Three equal doors close a mobile robot's round body. This piece is the outer skin of the door with a laser scanner behind it.

Angles are from the door's middle, heights from the skin's lower edge:
- Flat ring-shaped rims, radii 288 to 308 mm, meet the skin below and above, 556.4 mm apart.
- Each door has 120° of the circle, with about 3 mm between neighbours.
- The scanner's axis stands 207 mm from the body's axis, at 0°. Its beam is level at 303 mm and must see at least 80° to each side.
- A latch with an M16 body goes through at 52°, height 233.5.
- A 5 mm cable leaves at 25°, height 367, in a grommet for a 16 mm hole and a wall of about 2 mm.
- Hands touch the edges. People lean on it; a 30 N push must reach a switch behind.
- Indoors; 20 a year.

At 20 a year a press tool makes no sense, so the skin is laser-cut flat from 1.9 mm 5052 sheet and rolled to an outer radius of 299 mm, between the edges of the rims. This alloy rolls and welds well, and the skin has to be welded to its rims.

It spans 119.4°, which leaves 0.6°, or 3.1 mm, to the next door.

The scanner stands close behind the skin, so a moderate slot gives a wide view. A slot of ±42° ends 15 mm ahead of the scanner's axis and 200 mm to the side: 86° each way. It is 28 mm high, centred on the beam, and leaves 289 mm of sheet below and 239 mm above, broken only by the latch's and the cable's holes, to keep the curve.

The latch gets a 16.3 mm hole and the grommet 16 mm. The upright edges and the slot's outline are broken by 0.3 mm for hands.

The part in CadQuery (millimetres):

```python
"""Scanner door."""

import math
import cadquery as cq


def polar(radius, angle, centre=(0, 0)):
    return (centre[0] + radius * math.cos(math.radians(angle)), centre[1] + radius * math.sin(math.radians(angle)))


DRESSED = 0.3  # the break on the skin's upright edges and its slot, which are dressed by hand
PLATE_T = 12.7
SHELF_T = 6.35
POST_L = 210
LOWER_POST_L = 270
FLOOR_TOP = 100
TIERS = [FLOOR_TOP] + [FLOOR_TOP + LOWER_POST_L + SHELF_T + k * (POST_L + SHELF_T) for k in range(2)]
DECK_Z = TIERS[2] + POST_L + PLATE_T
SKIN_R = 299
SKIN_T = 1.9
DOORS = 3
DOOR_GAP = 0.3
DOOR_HALF = 180 / DOORS - DOOR_GAP
RIM_T = 4.76
BAND_H = 72
PIVOT_L = 10
DOOR_SHIMS, DOOR_SHIM, DOOR_HEAD_GAP = 2, (6.2, 12, 1), 4  # the shims under the door, each (bore, outside, thickness), and the gap over its head; they fix the skin's place and height in the body
BAND_Z = (FLOOR_TOP - PLATE_T - PIVOT_L + DOOR_SHIMS * DOOR_SHIM[2] + RIM_T, DECK_Z - PLATE_T - DOOR_HEAD_GAP - RIM_T - BAND_H)
SKIN_Z = BAND_Z[0] + BAND_H + RIM_T
SKIN_H = BAND_Z[1] - RIM_T - SKIN_Z
LATCH_ANGLE = 52
LATCH_Z = TIERS[1] + 18
LATCH_THREAD = 16
SLOT_HALF, SLOT_Z, SLOT_H = 42, 464, 28
TETHER_ANGLE = 25
TETHER_Z = 528
GROMMET_D = 16


def hole(plane, z, d, depth):
    return cq.Workplane(plane).center(0, z).circle(d / 2).extrude(-depth)


def sector(inner, outer, half):
    return (
        cq.Sketch()
        .arc(polar(outer, -half), (outer, 0), polar(outer, half))
        .segment(polar(outer, half), polar(inner, half))
        .arc(polar(inner, half), (inner, 0), polar(inner, -half))
        .segment(polar(inner, -half), polar(outer, -half))
        .assemble()
    )


def door_opening(door, half, z, height):
    middle = z - SKIN_Z
    opening = (
        cq.Workplane("XY", origin=(0, 0, middle - height / 2))
        .placeSketch(sector(SKIN_R - 10, SKIN_R + 10, half))
        .extrude(height)
    )
    return (
        door.cut(opening)
        .edges()
        .filter(lambda e: abs(e.Center().z - middle) < height / 2 + 0.1 and e.Length() > 2 * SKIN_T)
        .chamfer(DRESSED)
    )


def make_rear_door():
    skin = sector(SKIN_R - SKIN_T, SKIN_R, DOOR_HALF).vertices().chamfer(DRESSED).reset()
    door = cq.Workplane("XY").placeSketch(skin).extrude(SKIN_H)
    return door.cut(hole(facet_plane(LATCH_ANGLE, SKIN_R + 1), LATCH_Z - SKIN_Z, LATCH_THREAD + 0.3, 5))


def facet_plane(angle, radius):
    return cq.Plane(
        origin=(*polar(radius, angle), 0),
        xDir=(*polar(1, angle + 90), 0),
        normal=(*polar(1, angle), 0),
    )


part = make_rear_door()
part = door_opening(part, SLOT_HALF, SLOT_Z, SLOT_H)
part = part.cut(hole(facet_plane(TETHER_ANGLE, SKIN_R + 1), TETHER_Z - SKIN_Z, GROMMET_D, 5))

result = part
```
